The rubber bumper round a robot's end stops short of the wheel, and its cut end needs a cover that protects people's ankles and keeps dirt out. Yearly need: 400.

Datum: the bumper's cut end, at the body's skin, at mid-height. Rail and rubber together are 25 high and stand 29 out from the skin, with 9 mm radii on the two outer edges. The aluminium rail fills the first 13 mm from the skin. It has an M3 thread in its lower side, 9 mm back from the cut end and 4.3 out from the skin.

The wheel opening begins 11 mm beyond the cut end. The cover may stand no more than 2 mm proud of the rubber, since the robot passes close to rack legs. It gets light knocks. A lead may have to come out through its end face later, near the middle of the rubber.

A closed shoe with thin walls and a rounded inside would need a mould with a core, which 400 a year hardly repay. Nylon powder printing makes it directly, and PA12 takes knocks without cracking.

The shoe follows the bumper's section with 0.3 mm of play a side and a 1.2 mm wall, so it stands 1.5 proud of the rubber, and 1.8 on top once the screw has drawn its lower wall against the rail, both within the 2 mm. Powder printing holds about 0.3 mm either way: with only 0.1 mm a side the shoe, 25.2 high inside, might come out at 24.9 and jam on the 25 mm rail. At 25.6 it comes out at 25.3 or more and slides on. It is open toward the skin, which closes that side. It is 20 long: a 3 mm end wall, and 17 mm that grip over rail and rubber. The end wall leaves 8 mm to the wheel opening, and its outer edges have a 1 mm chamfer.

One M3 screw from below, through a 3.4 mm hole, holds it to the rail, out of sight.

For the later lead, an 8 mm round recess, 0.8 deep, marks the place in the end wall. It can be drilled through when needed and stays closed until then.

The model, in CadQuery:

```python
"""Left bumper cap."""

import cadquery as cq

BUMPER_H = 25
BUMPER_DEPTH = 29
BUMPER_NOSE = 9
BUMPER_END = 89
CAP_L, CAP_END, CAP_WALL, CAP_PLAY = 20, 3, 1.2, 0.3  # play a side: powder printing holds 0.3 either way
CAP_SCREW_X, CAP_SCREW_OUT = 98, 4.3  # one screw from below
CLEAR = {3: 3.4, 4: 4.5, 5: 5.5, 6: 6.6, 8: 9, 10: 11}


def bumper_nose(length, grow=0):
    """The rounded section of the bumper, from x = 0 outward."""
    return (
        cq.Workplane("XY")
        .box(BUMPER_DEPTH + grow, BUMPER_H + 2 * grow, length, centered=(False, True, False))
        .edges("|Z and >X")
        .fillet(BUMPER_NOSE + grow)
    )


def make_left_bumper_cap():
    """A shoe over the ends of rail and rubber, open toward the skin.
    z = 0 is the end wall's outer face, 3 beyond the bumper's cut end, and z runs back over the bumper; x points out from the skin, y up.
    BUMPER_END and CAP_SCREW_X are measured from the robot's middle."""
    cap = bumper_nose(CAP_L, CAP_WALL + CAP_PLAY).faces("<Z").edges("not <X").chamfer(1)
    cap = cap.cut(bumper_nose(CAP_L, CAP_PLAY).translate((0, 0, CAP_END)))

    # the blind outlet for a lead
    outlet = cq.Workplane("XY").center(BUMPER_DEPTH - BUMPER_NOSE, 0).circle(8 / 2).extrude(0.8)

    screw_at = (CAP_SCREW_OUT, -BUMPER_H / 2 - CAP_PLAY - CAP_WALL, CAP_SCREW_X - BUMPER_END + CAP_END)
    screw = cq.Workplane("XZ", origin=screw_at).circle(CLEAR[3] / 2).extrude(-CAP_WALL)

    return cap.cut(outlet).cut(screw)


result = make_left_bumper_cap()
```
